Tool shafts up to 10 mm can be pushed up through a stirrer's head and out of its roof. When none is there, the exit must be shut against drips.

- The roof is plastic, 2.5 mm thick, with a 15 mm hole. Datum: the hole's axis and the roof's upper face.
- Below the roof a passage 17 mm in diameter continues down; a spindle turns further below.
- Behind the hole a step rises 11 mm from the axis. In front the roof ends at 19.5 mm. The sides are free.
- Taken out and put back by hand, also with gloves, without a tool; about 20 to 30 N.
- It must not work loose by vibration.
- Wiped with isopropyl alcohol, 5 to 40 °C.
- 3,000 a year are needed.

A soft plug seals and holds by its own spring, so one compression-moulded piece in EPDM is enough. Its neck is 15.3 mm across, a light squeeze in the 15 mm hole. Just under the roof a barb swells to 15.8 mm, which keeps the plug in but still clears the 17 mm passage. Below it the plug tapers, to find the hole easily.

The neck is hollow, with a wall of about 1.2 mm, so the barb can fold inwards as it passes. The undercut is small enough for the rubber to be pulled out of its mould.

A 19 mm flange, 2 mm thick, covers the hole's edge and stays clear of the step behind. For gloved fingers a tab 8 mm wide reaches 19 mm from the axis to the side. It lies 0.8 mm above the roof, so that a fingertip gets under it.

CAD program (OpenSCAD, mm):

```openscad
// Top cap.

$fn = 96;

WALL = 2.5;
CAP_D = 19;
CAP_T = 2;
CAP_HOLE = 15;
CAP_ROUND = 0.8;
PULL_W = 8;
PULL_REACH = 19;
PULL_GAP = 0.8;

neck = CAP_HOLE / 2 + 0.15;
room = CAP_HOLE / 2 - 1.1;

// Disc with a rounded top edge and a snap-in rim below, as (radius, z) corners.
module cap_body() {
    rotate_extrude()
        polygon(concat(
            [[0, CAP_T]],
            [for (a = [90 : -7.5 : 0])
                [CAP_D / 2 - CAP_ROUND + CAP_ROUND * cos(a),
                 CAP_T - CAP_ROUND + CAP_ROUND * sin(a)]],
            [[CAP_D / 2, 0],
             [neck, 0],
             [neck, -WALL],
             [neck + 0.25, -WALL - 0.3],
             [neck - 0.35, -WALL - 1.7],
             [room + 0.1, -WALL - 1.7],
             [room, 0],
             [0, 0]]
        ));
}

// Round-ended tab that reaches out past the disc.
module pull() {
    translate([0, 0, PULL_GAP])
        linear_extrude(height = CAP_T - PULL_GAP)
            hull()
                for (x = [PULL_W / 2, PULL_REACH - PULL_W / 2])
                    translate([x, 0])
                        circle(d = PULL_W);
}

union() {
    cap_body();
    pull();
}
```
